Design the turning body between waist and shoulder of a six-axis welding robot; 400 a year. Datum: waist axis and floor plate; x points back, y toward the upper arm, z up.

- Waist drive, from below: flange face at z 234, boss 184, eight M8 on a 212 circle. Its 130 mm square motor rises to z 434.
- Shoulder axis: along y at x -170, z 497. Reducer seat at y 25 (body 160, sixteen M8 on 175); motor face at y -23 (spigot 110, four M8 on 145).
- Waist stop: a 20 mm peg hanging at x -205 from z 240, struck with 5 kN at z 178.
- Shoulder buffers, M8, at y 102: seats at x -172, z 353 and x -43, z 439, tilted 39 and 30 degrees forward from upright. Each takes 11 to 13 kN.
- Two 26 mm cable bundles leave at the rear, z 238; their plugs need 92 x 46.
- Spool bracket: four M8 at y -112, x -2 and 38, z 278 and 336.
- The fixed base ends at z 194, but inside the skirt its cable shelf (radius 118 to 158) reaches z 218. Above the shelf the two bundles wind round the waist, each held by an M6 clip at radius 124 under the skirt's ceiling, z 248.

Stop blows of up to 13 kN rule out brittle grey iron, so this is ductile iron. It is sand cast on its side, with cores for the skirt and the cheek.

One cheek carries the shoulder, since the reducer brings its own main bearings. Reducer and motor seats are bored on one axis, with 48 mm between their faces. Below them the cheek is a hollow box with walls of about 10 mm.

An open well surrounds the waist motor. Its walls are 9 to 11 mm, but 15 mm where the spool bracket's threads need depth. The skirt's rim is milled at z 196, 2 mm above the base.

In two places the cores come close to each other. Where the waist bore runs under the cheek's box, the rear corner of the box's floor has a radius of 30 mm, which leaves 10 mm of iron; a radius of 8 mm would leave only 4 mm. The cable outlet's core starts at x 134, which leaves 10 mm at the foot of the well's rear wall; from x 128 it would leave only 4 mm there too.

The peg's socket is 48 mm deep, in a boss with 7 mm of wall that runs on inside the cheek, so that an overrun bends the peg before the casting cracks. The forward shoulder lug is backed by a rib, and the rear one is tied to cheek and well by a web.

The part in build123d (millimetres):

```python
"""Turret."""

import math
from functools import cache
from types import SimpleNamespace as Sizes
from build123d import *

SHOULDER_OFFSET, SHOULDER_HEIGHT = 170, 497
STOCK = 3
DRAFT = 1.2
LEAD_IN = 0.5
PITCH = {3: 0.5, 4: 0.7, 5: 0.8, 6: 1, 8: 1.25, 10: 1.5, 12: 1.75, 16: 2}
CORE = {3: 2.5, 4: 3.3, 5: 4.2, 6: 5, 8: 6.8, 10: 8.5, 12: 10.2, 16: 14}
DRILL_POINT = 0.3  # of the diameter, at 118 degrees
GAUGE_HOLE = (4, 3)
BUFFER = Sizes(d=30, high=22, m=8, stud=10)  # two on each of the three main axes
MAIN_MOTOR = Sizes(square=130, length=176, body=140, flange=12, spigot=110, lip=5, circle=145, m=8, screws=4, shaft=22, reach=55, key=6, end=6)
MAIN_GEAR = Sizes(length=76, body=160, rim=190, front=24, back=50, circle=175, m=8, screws=16, output=130, out_circle=90, out_m=12, gap=98, sleeve=35, seal=52, pinion=18, motor=MAIN_MOTOR)
PEDESTAL_TOP = 160
STOP_RADIUS = 205
LOOP_HIGH = 147
LOOP_CLIP_ANGLE = 45
RING, RING_BOTTOM, RING_TOP = 350, 196, 260
CHEEK_RADIUS, CHEEK_NEAR, CHEEK_FAR = 104, 35, 55
WELL_TOP, WELL_SIDE, WELL_REAR, WELL_WALL = 366, 112, 135, 9
WELL_FLARE = ((246, 30), (278, 12), (310, 4), (342, 1), (374, 0), (406, 0))  # height, flare
WELL_STEP, SKIRT_CEILING = Sizes(x=-69, top=400, side=64), 248  # the well's wall steps up toward the cheek
LUMP_END, LUMP_WIDTH, LUMP_BOTTOM, LUMP_TOP = 224, 140, 200, 276
GLAND = Sizes(window=(92, 46), plate=(128, 64), screws=(108, 28), span=22, groove=34, rim=42)  # the harness passes with its plugs on
PEG_SEAT = 240
PEG_SIZE = 20
PEG_SHANK = 48
PEG_GROOVE = 30
PEG_WALL = 7  # the peg's boss runs on inside the cheek, so that an overrun bends the peg and spares the turret
ZERO_HEIGHT, ZERO_RECESS = 212, (18, 28, 6)  # the waist's zero mark; its boss is cored out from inside the skirt
TURRET_CLIPS = (36, 320)
SHOULDER_STOPS = ((-137, -75, 104, 98), (77, 64, 104, -107))  # the arm's angle; where its side meets the buffer, and the buffer's heading
WAIST_FLANGE, WAIST_CIRCLE, WAIST_BOSS, WAIST_STEP = 232, 212, 184, 74
NIPPLE_RADIUS = 73
ARM_FACE = 75
ARM_PARTING = 102
HARNESS, CLIP_SPAN, CLIP_TAB = 26, 15, 10
SPOOL_SCREWS = [(x, z) for x in (-2, 38) for z in (278, 336)]
X, Y, Z = Vector(1, 0, 0), Vector(0, 1, 0), Vector(0, 0, 1)
UP, DOWN = (Align.CENTER, Align.CENTER, Align.MIN), (Align.CENTER, Align.CENTER, Align.MAX)
HERE, OVER = Location(), Rot(180, 0, 0)


def spot(x, y, z, axis=Z):
    """A place whose z points along the axis."""
    return Plane((x, y, z), x_dir=Y if abs(axis.X) > 0.5 else X, z_dir=axis).location


def polar(radius, angle):
    return radius * math.cos(math.radians(angle)), radius * math.sin(math.radians(angle))


def ring(place, circle, count, start=None):
    start = 180 / count if start is None else start
    return [place * Pos(*polar(circle / 2, start + 360 * k / count)) for k in range(count)]


def grid(place, width, height):
    return [place * Pos(a * width / 2, b * height / 2) for a in (-1, 1) for b in (-1, 1)]


def lifted(places, by):
    return [place * Pos(0, 0, by) for place in places]


WAIST_DRIVE = spot(0, 0, PEDESTAL_TOP)
SHOULDER_DRIVE = spot(-SHOULDER_OFFSET, ARM_FACE, SHOULDER_HEIGHT, -Y)


def outline(corners):
    """A face through corners (x, y) or (x, y, radius)."""
    points, runs = [Vector(c[0], c[1]) for c in corners], []
    for k, corner in enumerate(corners):
        here, radius = points[k], corner[2] if len(corner) > 2 else 0
        back, on = (points[k - 1] - here).normalized(), (points[(k + 1) % len(points)] - here).normalized()
        half = math.radians(back.get_angle(on)) / 2
        reach = radius / math.tan(half)
        crown = here + (back + on).normalized() * (radius / math.sin(half) - radius) if radius else None
        runs.append((here + back * reach, crown, here + on * reach))
    edges = []
    for (start, crown, end), (following, _, _) in zip(runs, runs[1:] + runs[:1]):
        if crown is not None:
            edges.append(Edge.make_three_point_arc(start, crown, end))
        if (following - end).length > 1e-6:
            edges.append(Edge.make_line(end, following))
    face = Face(Wire(edges))
    return face if face.normal_at().Z > 0 else -face


def oblong(x0, x1, y0, y1, radius=0):
    return [(x0, y0, radius), (x1, y0, radius), (x1, y1, radius), (x0, y1, radius)]


def centred(width, height, radius=0, x=0, y=0):
    return oblong(x - width / 2, x + width / 2, y - height / 2, y + height / 2, radius)


def drafted(face, plane, up, down=0, edge=0, draft=DRAFT):
    """A face drawn out of the parting plane to both sides, with draft and rounded ends."""
    with BuildPart() as block:
        for side, amount in ((plane * face, up), (-(plane * face), down)):
            if amount:
                extrude(side, amount, taper=draft)
        if edge:
            ends = block.faces().sort_by(Axis(plane.origin, plane.z_dir))
            fillet([e for end, amount in ((ends[-1], up), (ends[0], down)) if amount for e in end.edges()], edge)
    return block.part


def revolved(corners, place=HERE):
    """A body of revolution about the place's z, through corners (radius, z) or (radius, z, fillet)."""
    with BuildPart() as body:
        revolve(Plane.XZ * outline(corners), Axis.Z)
    return body.part.moved(place)


def stop_lug(seat, root, length, half=BUFFER.d / 2 + 4):
    """A lug behind a buffer's seat, drawn toward +y from the level of its root."""
    high = seat.position.Y - root
    grown = high * math.tan(math.radians(DRAFT))
    return drafted(outline(oblong(-half - grown, half + grown, -grown, length, 5)), Plane(seat * Pos(0, -high, 0) * Rot(-90, 0, 0)), high + BUFFER.d / 2 + 3, edge=2)


machined = []


def note(kind, what, places, **sizes):
    machined.append(Sizes(kind=kind, what=what, places=places, **sizes))


def hollow(places, diameter, depth):
    with Locations(*places):
        Cylinder(diameter / 2, depth, align=DOWN, mode=Mode.SUBTRACT)


def skim(what, place, width, height, stock=STOCK + 2):
    """An open face, flat at the place."""
    note("skim", what, [place], width=width, height=height, stock=stock)
    with Locations(place):
        Box(width, height, stock, align=UP, mode=Mode.SUBTRACT)


def pocket(what, place, width, height, depth, radius=11):
    note("pocket", what, [place], width=width, height=height, depth=depth, radius=radius)
    extrude(place * outline(centred(width, height, radius)), -depth, mode=Mode.SUBTRACT)


def spot_face(what, places, diameter, depth):
    note("seat", what, places, steps=[(diameter, depth)], lead_in=0, cored=0)
    hollow(places, diameter, depth)


def seat(what, place, *steps, cored=0):
    """Bores (diameter, depth) one behind the other, each with its lead-in."""
    note("seat", what, [place], steps=steps, lead_in=LEAD_IN, cored=cored)
    corners, top = [(0, 0)], 0
    for diameter, depth in steps:
        corners += [(diameter / 2 + LEAD_IN, -top), (diameter / 2, -top - LEAD_IN), (diameter / 2, -depth)]
        top = depth
    add(revolved([*corners, (0, -top)], place), mode=Mode.SUBTRACT)


def drill(what, places, diameter, depth, reamed=False, blind=False):
    note("ream" if reamed else "drill", what, places, diameter=diameter, depth=depth, blind=blind)
    hollow(places, diameter, depth)
    if blind:
        pilot, deep = (round(diameter - 0.2, 1), depth + 1) if reamed else (diameter, depth)
        point = [(0, 0), (pilot / 2, 0), (pilot / 2, -deep), (0, -deep - DRILL_POINT * pilot)]
        add([revolved(point, place) for place in places], mode=Mode.SUBTRACT)


def zero_mark(*places):
    """At an axis's zero, a gauge with two pins drops into this hole and its mate on the next link."""
    drill("zero mark", lifted(places, 0.5), GAUGE_HOLE[0], GAUGE_HOLE[1] + 0.5, blind=True)


def tap(what, places, m, depth, through=False, pilot=0):
    pilot = pilot or depth + (0 if through else 2 * PITCH[m])
    note("tap", what, places, m=m, depth=depth, pilot=pilot, through=through)
    hollow(places, m, depth)
    if not through:
        hollow(places, CORE[m], pilot)


def case_holes(gear, drive):
    return ring(drive * Pos(0, 0, gear.back) * OVER, gear.circle, gear.screws)


def clip_reach(size):
    return size / 2 + CLIP_TAB


def buffer_seat(axis, angle, x, z, heading):
    """A buffer that stands here meets the upper arm's side at x, z when the arm is at this angle."""
    return axis * Rot(0, angle, 0) * Pos(x, 0, z) * Rot(0, heading, 0) * Pos(0, 0, -BUFFER.high)


def on_draft(seats):
    return [seat * Rot(-DRAFT, 0, 0) for seat in seats]


def motor_holes(motor, face):
    return ring(face, motor.circle, motor.screws, 45)


def drive_seats(gear):
    """From the case's flange on: its spigot and the shaft seal."""
    floor = gear.length + 1 - gear.back
    return (gear.body, floor), (gear.seal, floor + 7), (gear.sleeve + 5, gear.gap - gear.back - gear.motor.lip)


SHOULDER_BUFFERS = [buffer_seat(Pos(-SHOULDER_OFFSET, ARM_PARTING, SHOULDER_HEIGHT), *stop) for stop in SHOULDER_STOPS]
CLIP_REACH = clip_reach(HARNESS)
SKIRT_CLIP_HOLES = [Rot(0, 0, side * LOOP_CLIP_ANGLE) * Pos(LOOP_HIGH - CLIP_REACH, 0, SKIRT_CEILING) * Rot(0, 180, 0) for side in (1, -1)]
GLAND_FACE = spot(LUMP_END - STOCK, 0, (LUMP_BOTTOM + LUMP_TOP) / 2, X)
GLAND_HOLES = grid(GLAND_FACE, *GLAND.screws)
WAIST_HOLES = ring(WAIST_DRIVE * Pos(0, 0, WAIST_STEP) * OVER, WAIST_CIRCLE, 8)
MAIN_MOTOR_FACE = Pos(0, 0, MAIN_GEAR.gap)
SHOULDER_NIPPLE, WAIST_OUTLET = (MAIN_MOTOR_FACE * Pos(*polar(NIPPLE_RADIUS, angle)) for angle in (90, 270))
PEG = spot(-STOP_RADIUS, 0, PEG_SEAT, -Z)
PEG_SCREW = spot(-STOP_RADIUS - 18, 0, PEG_SEAT + PEG_GROOVE, -X)
TURRET_CLIP_HOLES = [spot(TURRET_CLIPS[0], WELL_SIDE, TURRET_CLIPS[1], Y) * Rot(0, 0, side) * Pos(CLIP_SPAN + CLIP_REACH, 0) for side in (90, 270)]
SPOOL_HOLES = [spot(x, -WELL_SIDE, z, -Y) for x, z in SPOOL_SCREWS]


def well_plan(height, flare):
    """The motor well's front sweeps into the cheek, and flares toward the ring."""
    near, front, side = -WELL_SIDE - STOCK, -75 - flare * 0.6, 84 + flare * 0.5
    corners = [(-132 - flare, 3 - CHEEK_NEAR), (-96 - flare, -CHEEK_NEAR - 2, 28), (front, -side, 40), (-28, near, 12), (WELL_REAR + 4, near, 6),
               (WELL_REAR + 4, WELL_SIDE, 12), (-28, WELL_SIDE, 30), (front, side, 24), (-90 - flare, CHEEK_FAR + 2, 16), (-132 - flare, CHEEK_FAR - 3)]
    return Plane.XY.offset(height) * outline(corners)


@cache
def turret_body():
    x, z, r, low = -SHOULDER_OFFSET, SHOULDER_HEIGHT, CHEEK_RADIUS, RING_BOTTOM - STOCK
    cheek = [(x + r, RING_TOP - 14), (x + r, z + r, r), (x - r - 19, z + r, r), (-246, 322, 60), (-208, 256, 12), (-150, RING_TOP - 14)]
    with BuildPart() as well:
        loft([well_plan(height, flare) for height, flare in WELL_FLARE])
        walls = drafted(outline([(-180, RING_TOP - 10), (WELL_REAR, RING_TOP - 10), (WELL_REAR, 312, 12), (74, WELL_TOP, 12), (-180, WELL_TOP)]), Plane.XZ, 130, 130)
        step = drafted(outline(oblong(-170, WELL_STEP.x, WELL_TOP - 20, WELL_STEP.top, 3)), Plane.XZ, WELL_STEP.side, WELL_STEP.side)
        add(walls + step, mode=Mode.INTERSECT)
    with BuildPart() as eye:  # lifting eye
        add(drafted(outline([(-215, 580), (-92, 520), (-82, 652, 24)]), Plane.XZ, 28, 6, edge=3))
        extrude(Plane.XZ.offset(-7) * outline([(-168, 588, 3), (-104, 556, 3), (-100, 627, 10)]), 36, taper=-2, mode=Mode.SUBTRACT)
    with BuildPart() as turret:
        add(revolved([(0, low - 4), (RING / 2, low), (RING / 2, RING_TOP - 2, 7), (0, RING_TOP + 6)]))
        add(well.part)
        add(eye.part)
        add(drafted(outline(cheek), Plane.XZ, CHEEK_NEAR, CHEEK_FAR, edge=4))
        add(drafted(outline(oblong(120, LUMP_END, LUMP_BOTTOM, LUMP_TOP, 8)), Plane.XZ, LUMP_WIDTH / 2, LUMP_WIDTH / 2, edge=5))  # the harness leaves here
        add(drafted(outline(oblong(-STOP_RADIUS - 18, -160, PEG_SEAT - 2, 280, 4)), Plane.XZ, 17, 17, edge=3))  # boss of the stop peg
        # Stop lugs on the far side: a rib backs the forward one, and a web ties the rear one to cheek and well
        forward, back = SHOULDER_BUFFERS
        add([stop_lug(forward, CHEEK_FAR - 5, 32), stop_lug(forward * Pos(0, -4, -20), CHEEK_FAR - 5, 110, 6), stop_lug(back, CHEEK_FAR + 5, 36)])
        add(drafted(outline([(-92, 350, 6), (-4, 350, 6), (-26, 420, 6), (-72, 420, 6)]), Plane.XZ.offset(5 - CHEEK_FAR), 0, WELL_SIDE - CHEEK_FAR + 3, edge=2))
        add(drafted(outline(centred(52, 24, 11.5, -62, 232)), Plane.XZ.offset(140), 34, draft=3) & revolved(oblong(0, RING / 2 + 2, RING_BOTTOM, RING_TOP)))  # pad of the maker's mark
        add(drafted(outline([(-14, RING_BOTTOM - 2), (14, RING_BOTTOM - 2), (14, 234, 13), (-14, 234, 13)]), Plane.XZ.offset(RING / 2 - 8), 16, draft=3))  # zero mark
    return turret.part


@cache
def turret_room():
    deck = PEDESTAL_TOP + WAIST_STEP - STOCK
    with BuildPart() as room:
        add(revolved([(0, RING_BOTTOM - 44), (166, RING_BOTTOM - 40), (166, SKIRT_CEILING, 5), (125, SKIRT_CEILING, 4), (120, deck, 3), (88, deck), (88, RING_TOP + 8), (0, RING_TOP + 8)]))
        rear, near, far = WELL_REAR - WELL_WALL - 2, WELL_WALL + 6 - WELL_SIDE, WELL_SIDE - WELL_WALL
        plan = [(-69, -70, 6), (-24, near, 20), (rear, near, 12), (rear, far, 12), (-24, far, 20), (-69, 73, 6)]
        extrude(Plane.XY.offset(RING_TOP + 2) * outline(plan), WELL_TOP - RING_TOP + 22)
        add(drafted(outline(oblong(-69, 10, WELL_TOP + 10, 460, 4)), Plane.XZ, 30, 80))  # it forms the rear stop lug's inner face, clear of the waist motor
        add(drafted(outline(oblong(134, LUMP_END - 10, LUMP_BOTTOM + 10, LUMP_TOP - 10, 6)), Plane.XZ, LUMP_WIDTH / 2 - 9, LUMP_WIDTH / 2 - 9, edge=4))  # it leaves 10 mm at the foot of the well's rear wall
        add(drafted(outline(centred(*ZERO_RECESS, 0, ZERO_HEIGHT + 2)), Plane.XZ.offset(RING / 2 - 12), 11, edge=3, draft=5))
    return room.part


@cache
def cheek_room():
    with BuildPart() as room:
        extrude(Plane.XZ.offset(CHEEK_NEAR - 10) * outline([(-196, 272, 8), (-80, 272, 30), (-80, 440), (-252, 440), (-234, 328, 40)]), 20 - CHEEK_NEAR - CHEEK_FAR)  # the wide corner leaves 10 mm over the waist bore
        add(drafted(outline([(-284, 338, 4), (-220, 338, 4), (-220, 446, 4), (-300, 446, 4)]), Plane.XZ, 18, 26, edge=3))  # window
        with Locations(spot(-SHOULDER_OFFSET, 0, SHOULDER_HEIGHT, Y)):
            Cylinder(CHEEK_RADIUS + 2, 200, mode=Mode.SUBTRACT)
        half = PEG_SIZE / 2 + PEG_WALL
        boss = oblong(-STOP_RADIUS - 2 * half, half - STOP_RADIUS, PEG_SEAT, PEG_SEAT + PEG_SHANK + PEG_WALL, 6)
        add(drafted(outline(boss), Plane.XZ, CHEEK_NEAR, half, edge=3), mode=Mode.SUBTRACT)  # boss of the stop peg
    return room.part


@cache
def shoulder_pockets():
    """The reducer's seat and the motor's recess are cast under size."""
    gear = MAIN_GEAR
    rim, body, back, floor = gear.rim / 2 - STOCK, gear.body / 2 - STOCK, gear.back - STOCK, gear.length - STOCK
    return [revolved([(0, 10), (rim + 0.6, 10), (rim - 0.6, back), (body + 0.5, back), (body - 0.5, floor), (0, floor)], SHOULDER_DRIVE),
            revolved([(0, gear.gap + STOCK), (rim - 1, gear.gap + STOCK), (rim, gear.gap + 20), (0, gear.gap + 20)], SHOULDER_DRIVE)]


@cache
def make_turret():
    gear, shroud, recess = MAIN_GEAR, MAIN_GEAR.back - ARM_FACE + CHEEK_FAR, CHEEK_NEAR + ARM_FACE - MAIN_GEAR.gap
    with BuildPart() as turret:
        add(turret_body())
        add([turret_room(), cheek_room(), *shoulder_pockets()], mode=Mode.SUBTRACT)
        skim("rim of the skirt", spot(0, 0, RING_BOTTOM, -Z), RING + 20, RING + 20, 9)
        waist = WAIST_DRIVE * Pos(0, 0, WAIST_STEP) * OVER
        spot_face("seat of the waist flange", [waist * Pos(0, 0, STOCK + 1)], WAIST_FLANGE + 4, STOCK + 1)
        seat("pilot of the waist flange", waist, (WAIST_BOSS, 30), cored=170)
        tap("waist flange", WAIST_HOLES, 8, 18)
        spot_face("seat of the stop peg", [PEG * Pos(0, 0, 3)], 24, 3)
        seat("stop peg", PEG, (PEG_SIZE, PEG_SHANK))
        tap("set screw of the peg", [PEG_SCREW], 5, 9, through=True)
        tap("clips", TURRET_CLIP_HOLES, 6, WELL_WALL, through=True)
        spot_face("seats of the loop clips", lifted(SKIRT_CLIP_HOLES, 18), 26, 18)
        tap("loop clips", SKIRT_CLIP_HOLES, 6, RING_TOP + 2 - SKIRT_CEILING, through=True)
        tap("buffers", on_draft(SHOULDER_BUFFERS), BUFFER.m, BUFFER.stud + 1)
        seat("shoulder reducer", SHOULDER_DRIVE * Pos(0, 0, gear.back - shroud) * OVER, (gear.rim + 2, shroud), *((d, deep + shroud) for d, deep in drive_seats(gear)))
        tap("shoulder reducer", case_holes(gear, SHOULDER_DRIVE), gear.m, 16)
        seat("shoulder motor", SHOULDER_DRIVE * Pos(0, 0, gear.gap + recess), (gear.rim + 2, recess), (MAIN_MOTOR.spigot, recess + MAIN_MOTOR.lip + 1))
        tap("shoulder motor", motor_holes(MAIN_MOTOR, SHOULDER_DRIVE * MAIN_MOTOR_FACE), MAIN_MOTOR.m, 15)
        tap("grease nipple", [SHOULDER_DRIVE * SHOULDER_NIPPLE], 6, 8)
        drill("grease way", [SHOULDER_DRIVE * SHOULDER_NIPPLE], CORE[6], gear.gap - gear.length - 1)
        tap("transport eye", [spot(-192, -CHEEK_NEAR, 302, -Y)], 12, 10, through=True)
        skim("pad of the spool bracket", spot(54, -WELL_SIDE, 319, -Y), 180, 108)
        tap("spool bracket", SPOOL_HOLES, 8, WELL_WALL + 6, through=True)
        skim("face of the gland", GLAND_FACE, LUMP_WIDTH + 10, LUMP_TOP - LUMP_BOTTOM + 10)
        pocket("harness window", GLAND_FACE, *GLAND.window, 10)
        tap("gland plates", GLAND_HOLES, 5, 9, through=True)
        zero_mark(spot(0, -RING / 2 - 8, ZERO_HEIGHT, -Y), spot(-273, 45, SHOULDER_HEIGHT, -X))
    return turret.part


result = make_turret()
```
